This box holds the gears, bearings and 0.7 litre of oil of a right-angle gear motor, and carries its motor. Base z = 0, output axis y = 0, mid-plane x = 0.

- Output shaft along x, z = 112: two 80 x 18 mm ball bearings from x = ±36, then seal and cap.
- Cross shaft, y = 24.8, z = 50.6: 42 mm cups, x = ±37.8 to ±48.8.
- Bevel pinion along y, z = 50.6: 52 mm cup, y = 70.6 to 83.6; 47 mm cup, y = 91.8 to 103.8; end screw tightened from the motor side.
- Motor face y = 142, axis z = 100.1: 96 mm spigot, four M8 on 112 mm.
- M10 bolts at x = ±55: base, y = -24 and 76; or upright plate, z = 38 and 163.

The 110.8 x 35 mm output wheel runs at x = -27.5 to 7.5 and enters behind a cover 10 mm deep over its plugs. Loads: 400 Nm; 5,000 N sideways at x = 105. Hosed down. 3,000 a year.

Three shaft axes and two mountings have to stay in line under a heavy side pull, so this is one grey iron casting with no joint through its bores. Sand casting keeps tooling cheap at 3,000 a year.

The nearer output bearing carries 5,000 × 150/90 = 8,300 N. The side walls run from x = 35 to 54, so they back that bearing over its full width. Opposite bores are the same size and are cut in line.

The output wheel enters edgewise through a 55 x 140 mm opening. One side is milled out to x = -29, which leaves the running wheel 1.5 mm. The cover seats at y = -60 and the rails beside it end at y = -71, so the plugs stay 1 mm behind an upright plate.

The bevel pinion's axis lies 1.5 mm below the edge of the 96 mm motor opening. A notch 20 mm wide lets a socket reach its end screw.

The part in CadQuery (millimetres):

```python
"""Housing."""

from math import cos, radians, sin, tan
import cadquery as cq

EDGE = 0.5
LEAD_IN = (0.7, 1.2)
MOTOR_PINION = dict(module=1, teeth=21, shift=0.5, helix=20, width=18)
FIRST_WHEEL = dict(module=1, teeth=72, shift=-0.5, helix=-20, width=12)
CROSS_PINION = dict(module=2, teeth=12, shift=0.3, helix=-11, width=42)
OUTPUT_WHEEL = dict(module=2, teeth=53, shift=-0.3, helix=11, width=35)


def pitch_radius(gear):
    return gear["module"] * gear["teeth"] / cos(radians(gear["helix"])) / 2


SHAFT_HEIGHT, CROSS_ANGLE = 112, 22  # the cross shaft lies this far behind plumb below the output
OUTPUT_CENTRES = pitch_radius(CROSS_PINION) + pitch_radius(OUTPUT_WHEEL)
CROSS_Y = OUTPUT_CENTRES * sin(radians(CROSS_ANGLE))
CROSS_Z = SHAFT_HEIGHT - OUTPUT_CENTRES * cos(radians(CROSS_ANGLE))
MOTOR_Z = CROSS_Z + pitch_radius(MOTOR_PINION) + pitch_radius(FIRST_WHEEL)
B6208 = (40, 80, 18)
B30302, B30304, B30204 = (15, 42, 14.25, 13, 11), (20, 52, 16.25, 15, 13), (20, 47, 15.25, 14, 12)
CLIP42, CLIP47, CLIP80 = (42, 44.5, 1.75, 4.1), (47, 49.5, 1.75, 4.4), (80, 83.5, 2.5, 7)
GROOVE_PLAY = 0.1
SHIM, SUPPORT = 0.5, 2.5  # shims are picked to set the bevel mesh and the end play; all drawn alike
COVER_TAP = (5, 15, 6, 12.5)
FLANGE_TAP = (6.8, 14.5, 8, 12.5)
PLUG_TAP = (9, 30, 10, 10)
FOOT_X, FOOT_Y, FOOT_HOLE, FOOT_TOP, POCKET_TOP = 55, (-24, 76), 11, 19, 61
RAIL_Y, RAIL_Z, RAIL_INSIDE, RAIL_BACK = -71, (38, 163), 43, -52
HALF_WIDTH, WAIST_X, WALL_X, POCKET_X, ROOM_X = 66, 60, 54, 41, 35
TOP, BELLY, FLOOR = 181, 2, 8
BOSS_X, BOSS_D, BOSS_LIP, CAP_X, CAP_BOSS_D, CAP_MOUTH = 68, 97, 88, 61, 53, 43.6
COVER_Y, OPENING, OPENING_Z = -60, (55, 140), 92
WHEEL_WAY = (-29, 46, 152)  # the opening's side is milled clear of the output wheel: to x, from z, to z
FLANGE_Y, FLANGE_D, FLANGE_SPIGOT, FLANGE_CIRCLE = 142, 130, 96, 112
ACCESS = 20  # a notch in the motor opening lets a ram and a socket onto the bevel pinion's axis
NOTCH = (18, 2.5, 4)  # for a lever, to part the motor: half its length, its depth, its width
EYE_AT, EYE_D, WEB_X = (84, 169), 11, 4.5
PLUGS = [(56, -43, 78), (57, 1, 22), (54, 45, 166), (53, 117, 18)]  # seats on the shaft's side, M10x1; the highest fills, the lowest drains
BREATHER_AT = (50, *PLUGS[2][1:])  # on the far side
PLUG_SEAT = 16  # across the flat seat cut for each plug and the breather
STOCK = 2  # on cast faces that are machined
COVER_Z = 90.5
COVER_SCREWS = [(x, (k - 1.5) * 44.5) for x in (-35, 35) for k in range(4)]
OUTPUT_BEARING_X = 36
OUTPUT_CLIP_X = OUTPUT_BEARING_X + B6208[2] + SHIM
CROSS_BEARING_X = 34.5
CROSS_CLIP_X = CROSS_BEARING_X + B30302[2] + SHIM + SUPPORT
HEAD_BACK = 42.5  # from the cones' apex
HEAD_BEARING_Y = CROSS_Y + HEAD_BACK
HEAD_SEAT = B30304[2] + SHIM + SUPPORT  # the shim behind the head cup sets the pinion's depth in mesh
FIRST_STAGE_Y = 113
FIRST_WHEEL_Y = FIRST_STAGE_Y - FIRST_WHEEL["width"] / 2
CUP_CLIP_Y = FIRST_WHEEL_Y - B30204[2] - CLIP47[2]
NOSE = 5.5


def polar(radius, angle):
    return radius * cos(angle), radius * sin(angle)


def outline(points, radius):
    """A closed outline with rounded corners."""
    return cq.Sketch().polygon([*points, points[0]]).vertices().fillet(radius).reset()


def turned(profile):
    """The solid of a closed profile of (radius, z) about Z."""
    return cq.Workplane("XZ").polyline(profile).close().revolve(360, (0, 0, 0), (0, 1, 0)).val()


def ring(inside, outside, length):
    return turned([(inside / 2, 0), (outside / 2, 0), (outside / 2, length), (inside / 2, length)])


def groove(clip, z, toward):
    """The groove of a circlip that begins at z; the clip bears on the wall that lies toward +1 or -1."""
    start = z - GROOVE_PLAY * (toward > 0)
    inside, outside = (clip[1], clip[0] + 2) if clip[1] < clip[0] else (clip[0] - 2, clip[1])
    return ring(inside, outside, clip[2] + GROOVE_PLAY).moved(along(start))


def drilled(core, depth, thread, thread_depth):
    """What a 140 degree drill, and a tap after it, take out below z = 0."""
    return turned([(0, 0), (thread / 2, 0), (thread / 2, -thread_depth), (core / 2, -thread_depth), (core / 2, -depth), (0, -depth - core / 2 * tan(radians(20)))])


def lead_in(d, chamfer=LEAD_IN):
    """What a chamfer takes from the mouth of a bore that lies below z = 0."""
    wide, long = chamfer
    return turned([(0, 0), (d / 2 + wide, 0), (d / 2 - wide, -2 * long), (0, -2 * long)])


def drawn(points, start, end, radius=3, taper=1):
    """A side outline of (y, z), drawn along X with the foundry's draft."""
    return cq.Workplane("YZ", origin=(start, 0, 0)).placeSketch(outline(points, radius)).extrude(end - start, taper=taper)


def box_outline(y0, y1, z0, z1):
    return [(y0, z0), (y1, z0), (y1, z1), (y0, z1)]


def along(z):
    return cq.Location((0, 0, z))


def along_x(y, z, x=0):
    return cq.Location(cq.Plane((x, y, z), (0, 0, 1), (1, 0, 0)))


def along_y(z, y=0):
    return cq.Location(cq.Plane((0, y, z), (0, 0, 1), (0, 1, 0)))


def housing_outside():
    """The housing as the pattern forms it, parted at x = 0, with stock on its pads."""
    case = (  # barrelled side wall
        cq.Workplane("XZ", origin=(0, -70, 0))
        .moveTo(0, 0)
        .lineTo(WALL_X, 0)
        .lineTo(WALL_X, 112)
        .tangentArcPoint((43, TOP + 1), relative=False)
        .lineTo(0, TOP + 1)
        .close()
        .extrude(-220)
    )
    side = [(COVER_Y, 12), (RAIL_BACK, BELLY), (FLANGE_Y - 1, BELLY), (FLANGE_Y - 1, 90), (100, 100), (78, 148), (52, TOP - 1), (COVER_Y, TOP - 1)]
    case = case.intersect(drawn(side, 0, WAIST_X))
    neck = (  # faceted neck
        cq.Workplane("XZ", origin=(0, 50, 0))
        .moveTo(48, 62)
        .threePointArc((59, MOTOR_Z), (56, 118))
        .lineTo(46, 145.5)
        .lineTo(14, 157)
        .lineTo(0, 158)
        .lineTo(0, 62)
        .close()
        .extrude(-85)
    )
    roof = (  # hipped roof
        cq.Workplane("XY", origin=(0, 0, TOP - 2.5))
        .polyline(box_outline(0, 43.5, RAIL_BACK, 52))
        .close()
        .workplane(offset=5)
        .polyline(box_outline(0, 6, -29, 48))
        .close()
        .loft()
    )
    half = neck.union(case).union(roof)
    half = half.union(drawn(box_outline(10, 37, 174, TOP + 3.5), 0, 26, 1))  # nameplate pad
    for pocket in (box_outline(-50, -8, 10, POCKET_TOP), box_outline(58, 96, 10, POCKET_TOP), box_outline(-58, -21, 149, 190)):  # room for the bolts
        half = half.cut(drawn(pocket, POCKET_X, HALF_WIDTH, 7, -3))
    pad = RAIL_Y - STOCK - 1
    half = (
        half.union(drawn([(RAIL_Y + 1, 19), (-57, 2), (97, 2), (97, FOOT_TOP - 1), (RAIL_BACK - 1, FOOT_TOP - 1), (RAIL_BACK - 1, TOP - 1), (RAIL_Y + 1, TOP - 1)], 0, WAIST_X, 2))
        .union(drawn(box_outline(pad, RAIL_BACK, 147, TOP + 0.5), 0, HALF_WIDTH, 2.5))
        .union(drawn([(pad, 20), (-57, -3), (-4, -3), (-9, FOOT_TOP), (-49, FOOT_TOP), (-49, 60), (pad, 60)], 0, HALF_WIDTH, 2.5))
        .union(drawn(box_outline(55, 99, -3, FOOT_TOP), 0, HALF_WIDTH, 2.5))
        .union(drawn([(44, 152), (137, 152), (137, 163), (112, 163), (92, TOP), (44, TOP)], 0, WEB_X, 4, 3))  # lifting web
        .union(drawn(box_outline(108, 136, 152, 162), 0, 13, 3, 3))
    )
    boss = turned([(0, 40), (BOSS_D / 2 + 0.5, 40), (BOSS_D / 2 - 0.5, 62), (BOSS_D / 2 - 2, 63.5), (BOSS_LIP / 2 + 1, 64), (BOSS_LIP / 2, BOSS_X + STOCK), (0, BOSS_X + STOCK)])
    half = half.union(boss.moved(along_x(0, SHAFT_HEIGHT)))
    half = half.union(cq.Solid.makeCone(CAP_BOSS_D / 2 + 1, CAP_BOSS_D / 2, CAP_X - 40, cq.Vector(40, CROSS_Y, CROSS_Z), cq.Vector(1, 0, 0)))
    for x, y, z in PLUGS:
        half = half.union(cq.Solid.makeCone(PLUG_SEAT / 2 + 0.5, PLUG_SEAT / 2 - 0.5, x + STOCK - 38, cq.Vector(38, y, z), cq.Vector(1, 0, 0)))
    flange = turned([(0, -17), (56, -15), (60, -11), (FLANGE_D / 2, -10), (FLANGE_D / 2, STOCK), (0, STOCK + 3)])
    return half.mirror("YZ", union=True).union(flange.moved(along_y(MOTOR_Z, FLANGE_Y)))


def housing_room():
    """What the core leaves free: gear room, cover recess and the rough bores."""
    room = (
        cq.Workplane("YZ", origin=(-ROOM_X, 0, 0))
        .placeSketch(outline([(-41, FLOOR), (106, FLOOR), (106, 110), (70, 146), (49, 172), (-41, 172)], 6))
        .extrude(2 * ROOM_X)
        .edges("not |X")
        .fillet(3)
    )
    mouth = turned([(0, -6), (38, -6), (46, 6), (50, 36), (50, 58), (FLANGE_SPIGOT / 2 - STOCK, 64), (FLANGE_SPIGOT / 2 - STOCK, 95), (0, 95)])
    room = room.union(mouth.moved(along_y(MOTOR_Z, 58)))
    # the bevel pinion's bearing block, with oil ways under it
    length = HEAD_BEARING_Y + 2 - 107
    origin = (0, HEAD_BEARING_Y + 2, CROSS_Z)
    room = (
        room.cut(cq.Workplane("XZ", origin=origin).circle(32).extrude(length))
        .cut(cq.Workplane("XZ", origin=origin).rect(120, 26).extrude(length))
        .cut(cq.Workplane("XZ", origin=origin).moveTo(0, -25).rect(12, 50).extrude(length))
    )
    for width, start, end in ((84, 104, 122), (62, 122, 133)):  # the first wheel's chamber
        chamber = outline(box_outline(-width / 2, width / 2, FLOOR, MOTOR_Z), 8)
        room = room.union(cq.Workplane("XZ", origin=(0, start, 0)).placeSketch(chamber).extrude(start - end))
    room = room.union(ring(0, B30204[1] - 2 * STOCK, 50).moved(along_y(CROSS_Z, 60)))
    opening = cq.Sketch().rect(*OPENING).vertices().fillet(6).reset()
    room = room.union(cq.Workplane("XZ", origin=(0, -35, OPENING_Z)).placeSketch(opening).extrude(35))
    room = room.union(
        cq.Workplane("XY", origin=(0, COVER_Y - STOCK - 14, TOP / 2))
        .box(2 * (RAIL_INSIDE - STOCK), 14, TOP + 14, centered=(True, False, True))
    )
    for y, z, bore in ((0, SHAFT_HEIGHT, B6208[1]), (CROSS_Y, CROSS_Z, B30302[1])):
        room = room.union(cq.Workplane("YZ", origin=(0, y, z)).cylinder(2 * BOSS_X + 10, bore / 2 - STOCK))
    return room


def flange_screws():
    return [polar(FLANGE_CIRCLE / 2, radians(45 + 90 * k)) for k in range(4)]


TURN = cq.Location((0, 0, 0), (0, 1, 0), 180)


def plug_places():
    """The plugs' seats, and last the breather's."""
    x, y, z = BREATHER_AT
    return [along_x(y, z, x) for x, y, z in PLUGS] + [along_x(y, z, -x) * TURN]


housing = housing_outside().cut(housing_room())
housing = housing.intersect(  # feet, rails and motor face
    cq.Workplane("XY", origin=(0, RAIL_Y, 0)).box(200, FLANGE_Y - RAIL_Y, 200, centered=(True, False, False))
)
housing = housing.cut(
    cq.Workplane("XY", origin=(0, COVER_Y - 20, TOP / 2)).box(2 * RAIL_INSIDE, 20, 200, centered=(True, False, True))
)
housing = housing.cut(
    cq.Workplane("XY")
    .pushPoints([(x, y) for x in (-FOOT_X, FOOT_X) for y in FOOT_Y])
    .circle(FOOT_HOLE / 2)
    .extrude(FOOT_TOP + 2)
)
housing = housing.cut(
    cq.Workplane("XZ", origin=(0, RAIL_Y, 0))
    .pushPoints([(x, z) for x in (-FOOT_X, FOOT_X) for z in RAIL_Z])
    .circle(FOOT_HOLE / 2)
    .extrude(-24)
)
for x, z in COVER_SCREWS:
    place = cq.Location(cq.Plane((x, COVER_Y, COVER_Z + z), (1, 0, 0), (0, -1, 0)))
    housing = housing.cut(drilled(*COVER_TAP).moved(place))
x, low, high = WHEEL_WAY
housing = housing.cut(
    cq.Workplane("XZ", origin=(x + 10, COVER_Y, (low + high) / 2)).slot2D(high - low + 20, 20, 90).extrude(-22)
)
for side in (cq.Location(), TURN):  # bearing bores, alike on both sides
    place = along_x(0, SHAFT_HEIGHT) * side
    for tool in (ring(0, B6208[1], 80), groove(CLIP80, OUTPUT_CLIP_X, 1)):
        housing = housing.cut(tool.moved(place))
    for tool in (ring(0, BOSS_D, 5), lead_in(B6208[1])):
        housing = housing.cut(tool.moved(place * along(BOSS_X)))
    place = along_x(CROSS_Y, CROSS_Z) * side
    for tool in (ring(0, B30302[1], 70), groove(CLIP42, CROSS_CLIP_X, 1)):
        housing = housing.cut(tool.moved(place))
    for tool in (ring(0, CAP_MOUTH, 10), lead_in(B30302[1])):
        housing = housing.cut(tool.moved(place * along(CAP_X - EDGE)))
housing = (
    housing.cut(ring(0, B30304[1], HEAD_SEAT).moved(along_y(CROSS_Z, HEAD_BEARING_Y)))
    .cut(ring(0, B30204[1], 48).moved(along_y(CROSS_Z, 60)))
    .cut(groove(CLIP47, CUP_CLIP_Y, -1).moved(along_y(CROSS_Z)))
)
housing = housing.cut(
    cq.Workplane("XZ", origin=(0, FLANGE_Y, CROSS_Z + ACCESS)).slot2D(3 * ACCESS, ACCESS, 90).extrude(12)
)
housing = housing.cut(
    cq.Workplane("XZ", origin=(0, FLANGE_Y, MOTOR_Z)).circle(FLANGE_SPIGOT / 2).extrude(NOSE + EDGE)
)
for x, y in flange_screws():
    housing = housing.cut(drilled(*FLANGE_TAP).moved(along_y(MOTOR_Z, FLANGE_Y) * cq.Location((x, y, 0))))
housing = housing.cut(
    cq.Workplane("XZ", origin=(0, FLANGE_Y, MOTOR_Z))
    .pushPoints([(FLANGE_D / 2, 0), (-FLANGE_D / 2, 0)])
    .rect(2 * NOTCH[1], 2 * NOTCH[0])
    .extrude(NOTCH[2])
)
for place in plug_places():
    for tool in (ring(0, PLUG_SEAT, 12), drilled(*PLUG_TAP)):
        housing = housing.cut(tool.moved(place))
housing = housing.cut(cq.Workplane("YZ", origin=(0, *EYE_AT)).cylinder(12, EYE_D / 2))

result = housing
```
